- Joins a vertical hinge to the plate that carries an exoskeleton's arm.
- Datum: the hinge pin's axis at mid-height. Directions: forward, outward, up.
- Pin: 6 mm, held in two plates whose inner faces are 22 mm apart. Between them the link is hollowed to a 6.4 mm radius round the pin.
- The link swings ±45°. At mid-swing it comes from inward and 35° to the rear.
- Ears on the top plate, 11 to 14 mm up, stop a 4 mm pin that stands 11 mm from the axis, opposite the link's mid-swing.
- Arm plate: its flat rear face is 12 mm forward of the axis, with two M5 clearance holes 15.5 mm outward, 5 mm above and below the datum.
- Behind that plate a swinging frame takes all room more than 21.5 mm outward. From 0.5 mm forward of the axis rearward, the frame's side plate takes all room more than 13 mm outward.
- Loads: 14 N m tilting the pin, and 12 N m about it at the stops.
- Ten a year.

The piece is small and heavily loaded, and its bores must be square to each other, so I mill it from 6061 bar.

The nose is 12 mm thick, which leaves 0.4 mm round it in the link's hollow. The block is 19.8 mm high. With a 0.9 mm bush flange at each end it fills the 22 mm gap to within 0.4 mm. The two bronze bushes have their middles 13.6 mm apart, so 14 N m puts 1.0 kN on each, or 21 MPa on 6 × 8 mm.

At the stops, 12 N m at 11 mm is 1.1 kN on the 4 mm pin, which stands out of the knuckle's top. The plate's middle is 2.6 mm above that face, so the pin bends with 455 MPa. It has to be a hardened dowel, pressed into a through bore.

The neck leads to a foot 10.5 mm thick, tapped M5 right through. The foot ends 20.5 mm outward, and its rear face is 1.5 mm forward of the axis; both are 1 mm clear of the swinging frame. Inside corners have a 4.5 mm radius for the cutter.

CAD program (CadQuery, mm):

```python
"""Outer knuckle. The origin is 13 mm to the rear of the hinge pin's axis and 46 mm outward, at mid-height; x points to the rear, y inward, z up."""

import math
import cadquery as cq


def polar(radius, angle, centre=(0, 0)):
    return (centre[0] + radius * math.cos(math.radians(angle)), centre[1] + radius * math.sin(math.radians(angle)))


PRESS, PIN_PRESS = 0.03, 0.02  # interference of a bush, and of a steel pin, in a reamed seat
KNUCKLE_H = 19.8
KNUCKLE_T, OUTER_NECK_HEADING = 12, 235
MILLED_R = 4.5  # inside corners of the knuckles
HINGE_BUSH = (6, 8, 12, 8)
BRACKET_SCREWS = (-5, 5)
SWING_STOP_R = 11
SWING_STOP_D = 4
OUTER_PIN = (-13, 46)  # x, and inward
OUTER_STOP = polar(SWING_STOP_R, OUTER_NECK_HEADING, OUTER_PIN)
TRUSS_X = -23
THRUST_RACE = (8.05, 21, 1)
THRUST_CAGE = (8.1, 21, 2)
THRUST_SINK = 2
THRUST_T = 2 * THRUST_RACE[2] + THRUST_CAGE[2]
ROLL_PLATE_X = TRUSS_X + THRUST_SINK - THRUST_T
KNUCKLE_BASE, KNUCKLE_SCREWS_IN = (-14.5, 25.5), 30.5


def outer_knuckle_outline():
    """The base and the neck, with a round nose about the pin; the other corners are sharp."""
    rear, near = KNUCKLE_BASE
    way = OUTER_NECK_HEADING - 180
    flanks = [polar(KNUCKLE_T / 2, way + turn, OUTER_PIN) for turn in (90, -90)]
    ends = [y + (x_to - x) * math.tan(math.radians(way)) for (x, y), x_to in zip(flanks, (ROLL_PLATE_X, rear))]
    return (
        cq.Workplane("XY")
        .moveTo(rear, near)
        .lineTo(ROLL_PLATE_X, near)
        .lineTo(ROLL_PLATE_X, ends[0])
        .lineTo(*flanks[0])
        .threePointArc(polar(KNUCKLE_T / 2, way, OUTER_PIN), flanks[1])
        .lineTo(rear, ends[1])
        .close()
    )


# the two corners where the neck meets the base
neck_roots = cq.selectors.BoxSelector(
    (ROLL_PLATE_X - 1, KNUCKLE_BASE[1] + 1, -1), (KNUCKLE_BASE[0] + 1, OUTER_PIN[1], 1)
)

part = outer_knuckle_outline().extrude(KNUCKLE_H / 2, both=True)
part = part.edges("|Z").edges(neck_roots).fillet(MILLED_R)
part = part.edges("|Z").edges("<Y").fillet(0.5)

hinge_seat = cq.Workplane("XY").center(*OUTER_PIN).circle((HINGE_BUSH[1] - PRESS) / 2).extrude(KNUCKLE_H, both=True)
stop_seat = cq.Workplane("XY").center(*OUTER_STOP).circle((SWING_STOP_D - PIN_PRESS) / 2).extrude(KNUCKLE_H, both=True)
screws = (
    cq.Workplane("YZ")
    .pushPoints([(KNUCKLE_SCREWS_IN, z) for z in BRACKET_SCREWS])
    .circle(5 / 2)
    .extrude(ROLL_PLATE_X - 1)
)

result = part.cut(hinge_seat).cut(stop_seat).cut(screws)
```
